A cane's wooden leg ends above the floor, and a rubber tread lies under it. This part joins them and is seen. Heights are from the floor.

- The leg is 22 mm across. Its shoulder is at 45 mm, and a tenon of 17.9 mm reaches 26 mm below that.
- The tread is 41 mm across and 15 mm high, with a plain 26 mm socket, 8 mm deep, in its top. It can be stretched and cemented, and must come off when worn.
- Load: 1,110 N, with the cane leaning up to 20 degrees.
- Wet pavements.
- The look is pale natural timber, running on from the leg.
- 150 a year.

Beech carries on the leg's look, and the shape is round throughout, so it is turned and bored. The outside flares from 28 mm near the top to 38 mm at the tread, just inside the rubber's edge.

The leg's shoulder rests on the flat top. The 18 mm bore is 27 mm deep, so the tenon does not bottom, and epoxy fills the thin gap. There is 5 mm of wood round the tenon at the 28 mm diameter and 11 mm below the bore.

The load goes down through the broad shoulder and the stud's end together: with the cane upright, 1,110 N over a 38 mm circle is about 1 MPa, easy for rubber. Leaning, the rubber's edge takes it all: to be tested. The stud is 27 mm across, 1 mm over the socket, with a barb of 28.5 mm. The barb's nose is 25 mm, so it enters the socket before it stretches it. A worn tread can be levered off over the barb. Varnish keeps the wet out; the glue faces stay bare.

The part in CadQuery (millimetres):

```python
"""Ferrule."""

import cadquery as cq

LEAD = 1  # height of the barb's straight land, above its cone
FOOT_H = 15
FERRULE_L = 45
CONE_D = (38, 28)
CONE_R = 130
FERRULE_ROUND = 2
STUD_D = 27  # this stud and its barb hold the tread
STUD_L = 8
STUD_AT = FOOT_H - STUD_L
BARB_D = 28.5
BARB_L = 4
BARB_NOSE_D = 25
TENON_D = 18
TENON_L = 26
TENON_HOLE_L = TENON_L + 1

wide, narrow = (CONE_D[0] / 2, FOOT_H), (CONE_D[1] / 2, FERRULE_L - FERRULE_ROUND)
top, barb = (narrow[0] - FERRULE_ROUND, FERRULE_L), STUD_AT + BARB_L

ferrule = (
    cq.Workplane("XZ")
    .moveTo(0, FERRULE_L)
    .lineTo(*top)
    .radiusArc(narrow, 2 * FERRULE_ROUND)
    .radiusArc(wide, CONE_R)
    .lineTo(STUD_D / 2, FOOT_H)
    .lineTo(STUD_D / 2, barb)
    .lineTo(BARB_D / 2, barb)
    .lineTo(BARB_D / 2, barb - LEAD)
    .lineTo(BARB_NOSE_D / 2, STUD_AT)
    .lineTo(0, STUD_AT)
    .close()
    .revolve(360, (0, 0, 0), (0, 1, 0))
    .faces(">Z")
    .workplane(origin=(0, 0, FERRULE_L))
    .hole(TENON_D, TENON_HOLE_L)
)

result = ferrule
```
